- Keeps apart the lidded boxes in a freezer drawer, one behind another.
- Datum: the face toward the drawer's front; top of the tray's floor.
- Tray: 130 mm between its sides, with a 0.5 mm radius where they meet the floor.
- The floor is solid for 16 mm ahead of the datum and 16 mm behind (3.5 mm behind the last of the four, where it ends); beyond that it has openings 100 mm wide.
- Boxes: 31.7 to 39 mm high, 0.2 kg, with a projecting rim round the base. They are lifted straight up past this part by a gloved hand.
- Overhead, fixed stops pass 42.4 mm above the floor as the drawer slides.
- Load: one box knocking against it when the drawer stops.
- 20,000 a year.
- Works at -80 °C; washed, wiped with ethanol and autoclaved at 121 °C.

A box's rim must find nothing to hook, so the divider is a plain angle, smooth on both faces, with no hem along its top. Its upper corners and the foot's corners are rounded to 1.5 mm instead.

The wall is 35 mm high, which guides the boxes over most of their height and passes 7.4 mm below the stops. It is 128.6 mm wide: 0.7 mm free on each side keeps it off the radius between the tray's floor and sides. The foot runs 16 mm forward, exactly over the solid strip of floor, and is spot welded there.

A knock from a 0.2 kg box asks little, so 0.5 mm 304 sheet is enough, and it withstands the cold and the cleaning. At 20,000 a year a progressive die is worth its tooling: it notches, bends and parts each piece from strip. The edges are then brushed.

The model, in CadQuery:

```python
"""Divider. An angle with its foot toward the front; both faces are smooth, so that a box's flange finds nothing to hook."""

import cadquery as cq

THIN = 0.5  # thickness of the sheet
CORNER_R = 1.5  # corners of blanks that a hand can meet
POCKET_W = 130
WALL_W = POCKET_W - 1.4  # cross walls clear the floor's bends
FOOT, DIVIDER_H = 16, 35

divider = (
    cq.Workplane("XZ")
    .polyline(
        [
            (-FOOT, 0),
            (THIN, 0),
            (THIN, DIVIDER_H),
            (0, DIVIDER_H),
            (0, THIN),
            (-FOOT, THIN),
        ]
    )
    .close()
    .extrude(WALL_W / 2, both=True)
)

# The bend, outside and inside
divider = divider.edges("|Y and >X and <Z").fillet(2 * THIN)
divider = divider.edges(cq.selectors.NearestToPointSelector((0, 0, THIN))).fillet(THIN)

# Free corners of the foot and the wall
divider = divider.edges("|Z and <X").fillet(CORNER_R)
divider = divider.edges("|X and >Z").fillet(CORNER_R)

result = divider
```
